- Backbone of a plug-in GPU card; also passes 52 W from board chips to the cooler. 100,000 yearly.
- Datum, mm: x from card top edge, y from board front, z from rear face.
- Room: x 0–98.6, y −0.8–266.7, z 0–13.6; to z 36.9 where y<11, x 2.2–96.8. Latch recess: y 148.3, 15.5x3.2.
- Board: x 2.6–96, top z 4.22; M2.5 at x 14.5/84.1, y 31/71/153; (49.3,31), (37,250), (84.1,250). Fingers and hook exit y 45–138.8.
- Memory chips 1.1 high, power stages 0.75. Taller: GPU 51 square (49.3,112); chokes centred on y 54.5/169.5, in fields 61x16 at y 57.2/166.8; supplies 70x46, y 216; sockets to y 15, z 10.8; inlet with pins x 12–30, y>246.7; bridge cap y 12.6–84.4, x<10.
- Cooler: underside z 10.6, 81x200 at (49.3,127); Ø5 standoffs, GPU ±33.8/±29.4. Thermal pads to it from the frame: 40x8, 3 thick, x 49.3, y 42/76/148/182.
- Cover, z 13.6: M2.5 from below, x 5.1, y 90/175/240; x 93.5, y 38/175/240.
- Bracket, y −0.8: M2.5, x 11.4/93.8, z 16.1/34.1.
- Extender, y 266.7: M2.5, x 55/86, z 9.8; 59 N shock at y 312.

Screws arrive from three sides and a heat-carrying deck has to join them, so one die casting in A380 replaces a stack of sheet and standoffs. It is drilled, tapped and painted.

The deck is 2 mm thick with its underside at z 6.12. That leaves 0.8 mm over the 1.1 mm memory chips and 1.15 mm over the 0.75 mm power stages, so their soft thermal pads are 1 and 1.5 mm thick. Four 3 mm pads fill the 2.48 mm from the deck up to the cooler. Windows let the GPU, chokes, supplies and standoffs through.

Bosses of 6 mm reach from the board to z 9.8. They give the board screws 5.6 mm of thread and stay 0.8 mm under the cooler. The cover's screws pass through cored holes in bosses that grow out of the side wall.

Two posts, 5.4 x 6.8 mm at the root, rise to z 36.5 and take both bracket screws on their side.

The side wall is 1.7 mm at the upper rim. Inner faces have 3° draft, the outside 1.2° and the posts 0.8°. Slides form both ends square, so bracket and extender seat flat.

CAD program (FreeCAD, mm):

```python
"""Frame."""

import FreeCAD as App
import Part
from FreeCAD import Vector
from math import atan2, copysign, cos, degrees, pi, radians, remainder, sin, tan

WIDTH = 98.6
FRONT = -0.8
REAR = 266.7
SEAM = 13.6
MID = WIDTH / 2
NOTCH_Y, NOTCH_FLOOR, NOTCH_DEPTH, NOTCH_BEVEL = 148.3, 15.5, 3.2, 30
THREAD = 2.5
CLEAR_HOLE = 2.9
BOARD_Z = 2.65
BOARD_T = 1.57
BOARD_TOP = BOARD_Z + BOARD_T
KEY_Y = 57.15
TAB_FRONT = KEY_Y - 12.15
GPU_Y = 112
GPU_SIZE = 51
SINK_PATTERN = (67.54, 58.72)
SINK_SCREWS = [(MID + i * SINK_PATTERN[0] / 2, GPU_Y + j * SINK_PATTERN[1] / 2) for i in (-1, 1) for j in (-1, 1)]
INLET_X = 21
INLET = (18, 12.8, 10)
SHROUD_SCREW_X = 5.1
SHROUD_SCREWS = [(SHROUD_SCREW_X, y) for y in (90, 175, 240)] + [(WIDTH - SHROUD_SCREW_X, y) for y in (38, 175, 240)]
FRAME_INSET, FRAME_WALL, OUTER_DRAFT, DRAFT, POST_DRAFT, CAST_R = 0.3, 1.7, 1.2, 3, 0.8, 0.8
DECK_Z, DECK_T, BAY_END, TRAY_FRONT = BOARD_TOP + 1.9, 2, 23.4, 25
DECK_TOP, SEAT_R = DECK_Z + DECK_T, 0.5  # the small fillet leaves the shroud screws a flat seat
BOSS_D, BOSS_TOP, POST, POST_TOP, LUG = 6, 9.8, (5.4, 6.8), 36.5, (4.8, 8)
BOARD_SCREW_X = 34.8
BOARD_SCREWS = [(MID + i * BOARD_SCREW_X, y) for i in (-1, 1) for y in (31, GPU_Y - 41, GPU_Y + 41)]
BOARD_SCREWS += [(MID, 31), (37, 250), (MID + BOARD_SCREW_X, 250)]
CHOKE_WINDOW, CHOKE_WINDOW_OFF, SUPPLY_WINDOW, SUPPLY_Y = (63, 17.6), 54.8, (72, 48), 216
COVER_FRONT, COVER_REAR, COVER_BAY = 12.4, 84.6, 10.4
END_DRILL, POST_SINK = 9, 3.4
WINDOW_AT = (52.6, 25.1)
BRACKET_SCREWS = [(WINDOW_AT[0] + i * 41.2, WINDOW_AT[1] + j * 9) for i in (-1, 1) for j in (-1, 1)]
EXTENDER_X = 70.5
EXTENDER_SCREWS = [(EXTENDER_X + i * 15.5, 9.8) for i in (-1, 1)]
STANDOFF_D = 5


def rounded(points, r):
    """A plan from corners (x, y), all rounded by r.

    Each corner becomes an arc (x, y, radius, start, end); the radius is negative at inner corners.
    """
    plan = []
    for (x0, y0), (x, y), (x1, y1) in zip(points[-1:] + points[:-1], points, points[1:] + points[:1]):
        start = atan2(y - y0, x - x0) - pi / 2
        turn = remainder(atan2(y1 - y, x1 - x) - pi / 2 - start, 2 * pi)
        radius = copysign(r, turn)
        reach = radius / cos(turn / 2)
        middle = start + turn / 2
        plan.append((x - reach * cos(middle), y - reach * sin(middle), radius, start, start + turn))
    return plan


def span(x0, x1, y0, y1, r=1):
    return rounded([(x0, y0), (x1, y0), (x1, y1), (x0, y1)], r)


def slot(x, y, length, width, angle=0):
    """A plan with round ends, whose centres lie length apart."""
    a = radians(angle)
    dx, dy = length / 2 * cos(a), length / 2 * sin(a)
    return [
        (x + dx, y + dy, width / 2, a - pi / 2, a + pi / 2),
        (x - dx, y - dy, width / 2, a + pi / 2, a + 3 * pi / 2),
    ]


def edges_at(shape, z):
    """The edges that lie at height z."""
    return [e for e in shape.Edges if all(abs(v.Z - z) < 1e-5 for v in e.Vertexes)]


def arc_point(arc, angle, z, inset):
    x, y, radius = arc[:3]
    return Vector(x + (radius - inset) * cos(angle), y + (radius - inset) * sin(angle), z)


def drafted(plan, z0, z1, angle=DRAFT, r=0):
    """A prism that narrows from z0 toward z1, where its edge is rounded by r."""
    levels = [(z0, 0), (z1, abs(z1 - z0) * tan(radians(angle)))]
    faces, rims = [], [[], []]
    for arc, following in zip(plan, plan[1:] + plan[:1]):
        x, y, _, start, end = arc
        a = [arc_point(arc, start, *level) for level in levels]
        m = [arc_point(arc, (start + end) / 2, *level) for level in levels]
        b = [arc_point(arc, end, *level) for level in levels]
        c = [arc_point(following, following[3], *level) for level in levels]
        # conical corner, then the flat side up to the next corner
        faces.append(Part.makeLine(a[0], a[1]).revolve(Vector(x, y, 0), Vector(0, 0, end - start), degrees(abs(end - start))))
        faces.append(Part.Face(Part.makePolygon([b[0], c[0], c[1], b[1], b[0]])))
        for i, rim in enumerate(rims):
            rim += [Part.Arc(a[i], m[i], b[i]).toShape(), Part.makeLine(b[i], c[i])]
    faces += [Part.Face(Part.Wire(rim)) for rim in rims]
    prism = Part.makeSolid(Part.makeShell(faces))
    if r:
        prism = prism.makeFillet(r, edges_at(prism, z1))
    return prism


def drafted_rounds(d, z0, z1, at, angle=DRAFT):
    """Round pegs of diameter d at z0 that narrow toward z1, one at each point."""
    height = abs(z1 - z0)
    end = d / 2 - height * tan(radians(angle))
    return [Part.makeCone(d / 2, end, height, Vector(x, y, z0), Vector(0, 0, z1 - z0)) for x, y in at]


def notch(inset=0, wall=0):
    """Corners of the bevelled notch for the slot's latch, on an edge that lies inset from the slot side."""
    x, half = WIDTH - inset, NOTCH_FLOOR / 2 + wall
    run = NOTCH_DEPTH * tan(radians(NOTCH_BEVEL))
    return [(x, NOTCH_Y - half - run), (x - NOTCH_DEPTH, NOTCH_Y - half), (x - NOTCH_DEPTH, NOTCH_Y + half), (x, NOTCH_Y + half + run)]


def card_plan(inset, front, rear, wall=0, r=1):
    """The card's outline with its notch."""
    return rounded([(inset, front), (WIDTH - inset, front), *notch(inset, wall), (WIDTH - inset, rear), (inset, rear)], r)


def frame_tray():
    """The hollow in which the vapour chamber lies; bosses for the shroud and the extender stand in its wall."""
    inner = FRAME_INSET + FRAME_WALL
    bosses = [slot(x + (BOSS_D if x > MID else -BOSS_D) / 2, y, BOSS_D, BOSS_D) for x, y in SHROUD_SCREWS]
    lugs = [slot(x, REAR, 2 * LUG[1] - LUG[0], LUG[0], angle=90) for x, _ in EXTENDER_SCREWS]
    tray = drafted(card_plan(inner, TRAY_FRONT, REAR - FRAME_WALL, 1, 1.5), SEAM, DECK_TOP)
    for plan in bosses + lugs:
        tray = tray.cut(drafted(plan, SEAM, DECK_TOP, -DRAFT))
    return tray.makeFillet(CAST_R, edges_at(tray, DECK_TOP))


def frame_pins():
    """Cored holes for the shroud screws."""
    return drafted_rounds(CLEAR_HOLE, DECK_Z, SEAM, SHROUD_SCREWS, -2)


def frame_gaps():
    """Openings through the wall, for the bridge cover and the power inlet."""
    inlet = span(INLET_X - INLET[0] / 2 - 1.2, INLET_X + INLET[0] / 2 + 1.2, REAR - 23, REAR + 5, 2)
    return [drafted(plan, 0, SEAM) for plan in (span(-5, COVER_BAY, COVER_FRONT, COVER_REAR, 2), inlet)]


def frame_windows():
    """Openings in the deck, each with its places."""
    windows = [
        ((GPU_SIZE + 2, GPU_SIZE + 2), 1.5, [(MID, GPU_Y)]),
        (CHOKE_WINDOW, 1.5, [(MID, GPU_Y - CHOKE_WINDOW_OFF), (MID, GPU_Y + CHOKE_WINDOW_OFF)]),
        (SUPPLY_WINDOW, 3, [(MID, SUPPLY_Y)]),
    ]
    cuts = [
        drafted(span(x - w / 2, x + w / 2, y - h / 2, y + h / 2, r), DECK_Z, DECK_TOP)
        for (w, h), r, at in windows
        for x, y in at
    ]
    return cuts + drafted_rounds(STANDOFF_D + 2, DECK_Z, DECK_TOP, SINK_SCREWS)


def frame_casting():
    inner = FRAME_INSET + FRAME_WALL
    frame = drafted(card_plan(FRAME_INSET, FRONT - 5, REAR + 5, r=0.5), SEAM, 0, OUTER_DRAFT)
    frame = frame.cut(frame_tray())
    frame = frame.cut(drafted(card_plan(inner, FRONT - 5, REAR - FRAME_WALL, 1, 1.5), 0, DECK_Z, r=SEAT_R))  # room for the board
    frame = frame.cut(drafted(span(inner, WIDTH - inner, FRONT - 5, BAY_END, 2), 0, SEAM - DECK_T, r=CAST_R))  # bay for the sockets
    frame = frame.cut(drafted(span(WIDTH - 6, WIDTH + 5, TAB_FRONT - 1.2, NOTCH_Y - NOTCH_FLOOR / 2), 0, BOARD_TOP + 0.2))  # the fingers pass here
    for window in frame_windows():
        frame = frame.cut(window)

    frame = frame.fuse(drafted_rounds(BOSS_D, DECK_Z, BOARD_TOP, BOARD_SCREWS))
    frame = frame.fuse(drafted_rounds(BOSS_D, DECK_TOP, BOSS_TOP, BOARD_SCREWS))
    # the full circles at the roots of the bosses
    roots = [e for e in frame.Edges if isinstance(e.Curve, Part.Circle) and abs(e.Length - pi * BOSS_D) < 0.01]
    frame = frame.makeFillet(CAST_R - 0.2, roots)

    for x, _ in BRACKET_SCREWS[::2]:
        frame = frame.fuse(drafted(span(x - POST[0] / 2, x + POST[0] / 2, FRONT - 2, FRONT + POST[1]), SEAM, POST_TOP, POST_DRAFT))
    for gap in frame_gaps():
        frame = frame.cut(gap)
    frame = frame.cut(frame_pins())

    # slides form both ends square
    ends = Part.makeBox(2 * WIDTH, REAR - FRONT, 4 * POST_TOP, Vector(MID - WIDTH, FRONT, -2 * POST_TOP))
    return frame.common(ends)


frame = frame_casting()
frame = frame.cut([Part.makeCylinder(THREAD / 2, SEAM, Vector(x, y, 0)) for x, y in BOARD_SCREWS])
for x, z in BRACKET_SCREWS:
    mouth = Vector(x, FRONT, z)
    frame = frame.cut(Part.makeCylinder(THREAD / 2, END_DRILL, mouth, Vector(0, 1, 0)))
    frame = frame.cut(Part.makeCone(POST_SINK / 2, 0, POST_SINK / 2, mouth, Vector(0, 1, 0)))
for x, z in EXTENDER_SCREWS:
    frame = frame.cut(Part.makeCylinder(THREAD / 2, END_DRILL, Vector(x, REAR, z), Vector(0, -1, 0)))

result = frame.removeSplitter()
Part.show(result)
```
